To change a hot-plug power supply, the technician draws it out of the rack by a grip on its rear panel. The grip is this part.
1. It fixes to two steel ears, 0.8 thick and 8 high, that stand 8 out of the panel. Their outer faces are 43.2 apart. Each has a countersunk hole for a 2.5 thread-forming screw, 4.7 from the panel and at mid-height.
2. It bears 100 N, pulled straight out at the middle.
3. A 40 mm fan blows out between the ears, centred on them and 1.4 above their mid-height. Leave its outlet as open as possible.
4. A mains plug passes 3.2 outside one ear, and the bay's wall is flush with the other, so nothing may stand outside the ears.
5. At most 30 out of the panel.
6. Flame-retardant, 300,000 a year.

The grip is a loop, 43.2 wide and 26.8 out, moulded in PA6-GF30 V0. Glass-filled nylon is stiff enough for a slim bar, and slim matters because the bar crosses the fan's outlet: bar and arms are only 5 high.

The bar is 5.5 deep. Taken as simply supported over 38.2, 100 N gives 100 × 38.2 / 4 = 955 N·mm, or about 40 MPa on the cored section. The arms help, so the real stress is lower.

The roots grow to 6 wide and 12.6 high. Recesses 0.8 deep take the ears, which keeps the outside flush, and each screw bites into 5.2 of solid web.

Pockets from both faces leave walls of about 1.5 over most of the moulding, which shortens its cooling. The loop's outer corners and the webs beside the screws stay about 4 thick. They cool last and may sink or hold voids, so the first mouldings must be sawn through there and the holding pressure and cooling time set to suit. The mould parts in the middle plane with 1° of draft each way, and slides form the recesses and screw holes. Chamfers at the roots' ends lead the handle in between the ears.

CAD program (CadQuery, mm):

```python
"""Handle. A loop with cored arms and bar; its roots take the ears in recesses."""

import math
import cadquery as cq

T = 0.8
PLAY = 0.3
HANDLE_W = 43.2
HANDLE_OUT = 26.8
HANDLE_H = 5
ROOT_W = 6
ROOT_H = 12.6
EAR_H = 8
EAR_L = 8
EAR_SCREW = 4.7


def pockets(y, z, pitch, count, length, width, height):
    """A row of drafted pockets with rounded corners and floors, open upwards."""
    outline = cq.Sketch().rect(length, width).vertices().fillet(0.5)
    pocket = (
        cq.Workplane("XY")
        .placeSketch(outline)
        .extrude(height, taper=-1)
        .faces("<Z")
        .edges()
        .fillet(0.4)
        .val()
    )
    return (
        cq.Workplane("XY", origin=(0, y, z))
        .rarray(pitch, 1, count, 1)
        .eachpoint(lambda loc: pocket.moved(loc), True)
    )


side, arm, bar, root_l = HANDLE_W / 2, 5, 5.5, 9.5

handle = (
    cq.Workplane("XY")
    .polyline([
        (-side, 1),
        (1 - side, 0),
        (ROOT_W - side, 0),
        (ROOT_W - side, root_l),
        (arm - side, root_l + 3),
        (arm - side, HANDLE_OUT - bar - 2),
        (arm + 2 - side, HANDLE_OUT - bar),
        (side - arm - 2, HANDLE_OUT - bar),
        (side - arm, HANDLE_OUT - bar - 2),
        (side - arm, root_l + 3),
        (side - ROOT_W, root_l),
        (side - ROOT_W, 0),
        (side - 1, 0),
        (side, 1),
        (side, HANDLE_OUT - 2.5),
        (side - 2.5, HANDLE_OUT),
        (2.5 - side, HANDLE_OUT),
        (-side, HANDLE_OUT - 2.5),
    ])
    .close()
    .extrude(ROOT_H / 2, taper=1)
)
handle = handle.cut(
    cq.Workplane("YZ")
    .polyline([
        (root_l + 3, HANDLE_H / 2),
        (HANDLE_OUT, HANDLE_H / 2),
        (HANDLE_OUT, ROOT_H),
        (root_l - 1, ROOT_H),
        (root_l - 1, ROOT_H / 2),
    ])
    .close()
    .extrude(side, both=True)
)

handle = (
    handle
    .cut(pockets(HANDLE_OUT - bar / 2, 0.8, 11.6, 3, 10.7, bar - 3, ROOT_H / 2))
    .cut(pockets(15.8, 0.8, HANDLE_W - arm, 2, arm - 3, 12.4, ROOT_H / 2))
    .cut(pockets(5, 2.8, HANDLE_W - ROOT_W - 0.6, 2, 2.2, 6.6, ROOT_H))
    .mirror("XY", union=True)
)

ears = (
    cq.Workplane("XY")
    .rarray(HANDLE_W, 1, 2, 1)
    .box(2 * T, EAR_L + PLAY, EAR_H + 2 * PLAY, centered=(True, False, True))
)
screws = (
    cq.Workplane("YZ")
    .center(EAR_SCREW, 0)
    .circle(1)
    .extrude(HANDLE_W / 2, both=True)
)
# lead-in between the ears
lead_in = (
    cq.Workplane("XY")
    .rarray(HANDLE_W - 2 * T, 1, 2, 1)
    .polygon(4, 1.2 * math.sqrt(2))
    .extrude(EAR_H / 2 + PLAY, both=True)
)

result = handle.cut(ears).cut(screws).cut(lead_in)
```
